Background: a mixing bowl of 316 stainless steel is hoisted onto its frame with spindle and chute already fitted, 600 kg in all. It hangs from three lugs, spaced evenly round its conical shoulder.

What the lug must do:
- Stand on the outside of the cone, halfway up. The wall there is 6 mm thick and leans inward, 150 mm over 180 mm of rise. From the cone's top the bowl's open neck, 1012 mm across outside, rises another 50 mm; the slings pass over its rim.
- Take a shackle with a pin of up to 25 mm and a jaw 30 mm wide.
- Carry 4.2 kN: two lugs may take the whole load, with slings at 45° that meet over the bowl's middle.
- Stay on for good under a hood, with 110 mm free, measured square to the cone.
- Add no foreign metal to the bowl's welds.

We need 36 a year.

The slings pull inward and upward, so the plate stands upright in the plane that holds the bowl's axis. The pull then lies in the plate and never bends it sideways.

I cut it by laser from 10 mm plate in 316, like the bowl. The 30 mm eye gives a 25 mm pin room, and its centre lies 65 mm above the foot, so that the shackle clears the cone and the sling clears the bowl's rim. The cone rises at 50°, so a pull at 45° runs almost along it. Across that pull 15 mm of plate are left above the eye and 50 mm below it. With half the pull, the narrower side bears 2100/(15 x 10) = 14 N/mm². Ahead of the eye there are 33 mm.

The slings at 45° set the eye's height. At 38 mm, which is enough for the shackle, their line would meet the bowl's neck 9 mm below the rim, whose edge could cut them. From 65 mm their middle line passes the rim at 20 mm. That makes the plate 95 mm high, which still fits the 110 mm free.

The foot is the longest side, 130 mm. With the whole pull taken as parallel to the cone, 4.2 kN at 65 mm bends the foot to only 4200 x 65/(10 x 130²/6) = 10 N/mm². The length is there for the 6 mm wall, which has to take the load through the weld. The sides taper by 15° to a top rounded to 30 mm, leaving no corner to catch a sling.

The part in FreeCAD (millimetres):

```python
"""Lifting lug."""

import math

import FreeCAD as App
import Part
from FreeCAD import Vector

LUG_L, LUG_T, LUG_EYE, LUG_EYE_UP = 130, 10, 30, 65  # the eye's height keeps slings at 45 degrees off the bowl's rim


def make_lifting_lug():
    # stands on the bowl's cone
    height = LUG_EYE_UP + LUG_EYE
    half_top = LUG_L / 2 - height / math.tan(math.radians(75))
    x = -LUG_T / 2
    plate = Part.makePolygon([
        Vector(x, -LUG_L / 2, 0),
        Vector(x, LUG_L / 2, 0),
        Vector(x, half_top, height),
        Vector(x, -half_top, height),
        Vector(x, -LUG_L / 2, 0),
    ])
    lug = Part.Face(plate).extrude(Vector(LUG_T, 0, 0))

    # the two top corners, across the thickness
    corners = [
        e for e in lug.Edges
        if abs(e.CenterOfMass.x) < 1e-6 and abs(e.CenterOfMass.z - height) < 1e-6
    ]
    lug = lug.makeFillet(LUG_EYE, corners)

    eye = Part.makeCylinder(LUG_EYE / 2, LUG_T + 2, Vector(x - 1, 0, LUG_EYE_UP), Vector(1, 0, 0))
    return lug.cut(eye)


result = make_lifting_lug()
Part.show(result)
```
